The rear of a robot arm's largest joints is open, so that the drive board can be reached. This part closes it. People work beside the arm and may touch or bump it. 400 are needed a year.

Datum: the barrel's axis, at the middle of its rim.
- The barrel is 150 mm outside and 140 mm inside. Its rim is cut at a slant of 10 degrees.
- Six M3 threads, 8.5 mm deep and parallel to the axis, stand in bosses inside the barrel, 9.2 mm across and cut flush with the rim, on a 137 mm circle at 60 degree steps; two of them lie on the axis about which the rim tilts.
- Board parts and folded leads need room up to 20 mm above the datum, within 60 mm of the axis.
- It comes off for service with a hex key, and must find its place without fumbling.

At 400 a year a small mould is justified, and PC-ABS takes bumps well. The wall is 2.5 mm.

The crown is flat, 28 mm above the datum, so 25.5 mm are free inside. Over the rim's high side it still stands about 15 mm, enough to sink the screw heads. Its edge is rounded by nearly 11 mm for the people who touch it, and the sides have 1 degree of draft.

Each M3 x 10 screw sits in a well with 3 mm of plastic under its head and reaches 7 mm into the thread. The wells are drafted too, and open along the mould's pull. They cut through the crown's rounded edge, where people touch the cap, and would leave sharp lips there, about 45 degrees at the keenest, so the mouths of all six are rounded by 0.5 mm.

Six ribs hang 2.5 mm into the barrel with about 1 mm of room. They bring the cap roughly into line while the screws find their threads. They are about 1 mm thick at the tip and stay thinner than the wall, against sink marks outside.

The model, in CadQuery:

```python
"""Large cap. z = 0 is the barrel's far end: the brief's datum lies at z = 150, and the rim is high toward +y."""

import math
import cadquery as cq

CLEAR = {3: 3.4, 4: 4.5, 5: 5.5, 6: 6.6, 8: 9, 10: 11}
CAP_SLANT, CAP_WALL = 10, 2.5


class Size:
    """One size of arm joint. z runs from the mouth to the cap, the branch points to +y."""

    def __init__(self, r, wall, rear, top, cap_angles):
        self.r = r  # over the band
        self.wall = wall
        self.rear = rear  # mouth to the middle of the cap's seam
        self.top = top
        self.cap_angles = cap_angles
        self.boss = self.r - 6.5
        self.seam = cq.Plane((0, 0, self.rear), (1, 0, 0), (0, -math.sin(math.radians(CAP_SLANT)), math.cos(math.radians(CAP_SLANT))))


LARGE = Size(75, wall=5, rear=150, top=178, cap_angles=(0, 60, 120, 180, 240, 300))


def polar(r, angles):
    return [(r * math.cos(math.radians(a)), r * math.sin(math.radians(a))) for a in angles]


def turned(profile):
    """A piece revolved about z from (radius, z) corners."""
    return cq.Workplane("XZ").polyline(profile).close().revolve(360, (0, 0, 0), (0, 1, 0))


def cap_places(s):
    return [(x, y, s.rear + y * math.tan(math.radians(CAP_SLANT))) for x, y in polar(s.boss, s.cap_angles)]


CAP_GRIP, CAP_DRAFT = 3, 1  # plastic under a screw's head
WELL_ROUND = 0.5  # on the wells' mouths, which people touch


def cap_body(s, wall=0):
    """The cap's outside, or with a wall the room in it; it reaches below the seam."""
    lean = lambda z: s.r - wall - (z - s.rear) * math.tan(math.radians(CAP_DRAFT))
    low, high = s.rear - 30 - wall, s.top - wall
    body = turned([(0, low), (lean(low), low), (lean(high), high), (0, high)])
    return body.faces(">Z").edges().fillet(s.r / 7 - wall)


def cap_wells(s):
    """What the mould's pins form: a well for each screw's head, and its hole."""
    well = turned([(0, -5), (CLEAR[3] / 2, -5), (CLEAR[3] / 2, CAP_GRIP), (3, CAP_GRIP), (3.5, 50), (0, 50)])
    return [well.translate(p) for p in cap_places(s)]


s = LARGE

# The outside is turned so that the seam of its surface lies between two wells, clear of their rounded mouths
outer = cap_body(s).rotate((0, 0, 0), (0, 0, 1), sum(s.cap_angles[:2]) / 2)
inner, wells = cap_body(s, CAP_WALL), cap_wells(s)
lip, step = s.r - s.wall - 0.9, s.cap_angles[1] - s.cap_angles[0]

ribs = []
for angle in (a + step / 3 for a in s.cap_angles):
    z = s.rear + polar(lip, [angle])[0][1] * math.tan(math.radians(CAP_SLANT))
    rib = (
        cq.Workplane("XZ")
        .polyline([(lip - 2, z - 2.5), (lip - 0.5, z - 2.5), (lip, z + 1), (s.r, z + 1), (s.r, s.top), (lip - 5, s.top)])
        .close()
        .extrude(2, both=True)
    )
    half = 0.55 + (s.top - z) * math.tan(math.radians(0.6))
    wedge = (
        cq.Workplane("YZ")
        .polyline([(-0.5, z - 3), (0.5, z - 3), (half, s.top), (-half, s.top)])
        .close()
        .extrude(s.r + 1)
    )
    ribs.append(rib.intersect(wedge).rotate((0, 0, 0), (0, 0, 1), angle).intersect(cap_body(s, 1)))

# The room in the cap leaves a boss round each well
boss = cq.Workplane(obj=cq.Solid.makeCone(4.7, 5.3, 50))
for p in cap_places(s):
    inner = inner.cut(boss.translate(p).translate((0, 0, -3)))

above_seam = cq.Workplane(s.seam).rect(4 * s.r, 4 * s.r).extrude(100)
part = outer.cut(inner).intersect(above_seam)
for rib in ribs:
    part = part.union(rib)
for well in wells:
    part = part.cut(well)


def on_mouth(e):
    """Whether an edge is the mouth of a well."""
    middle = e.positionAt(0.5)
    from_well = min(math.hypot(middle.x - x, middle.y - y) for x, y, _ in cap_places(s))
    return middle.z > s.top - 5 and from_well < 3.5


result = part.edges().filter(on_mouth).fillet(WELL_ROUND)
```
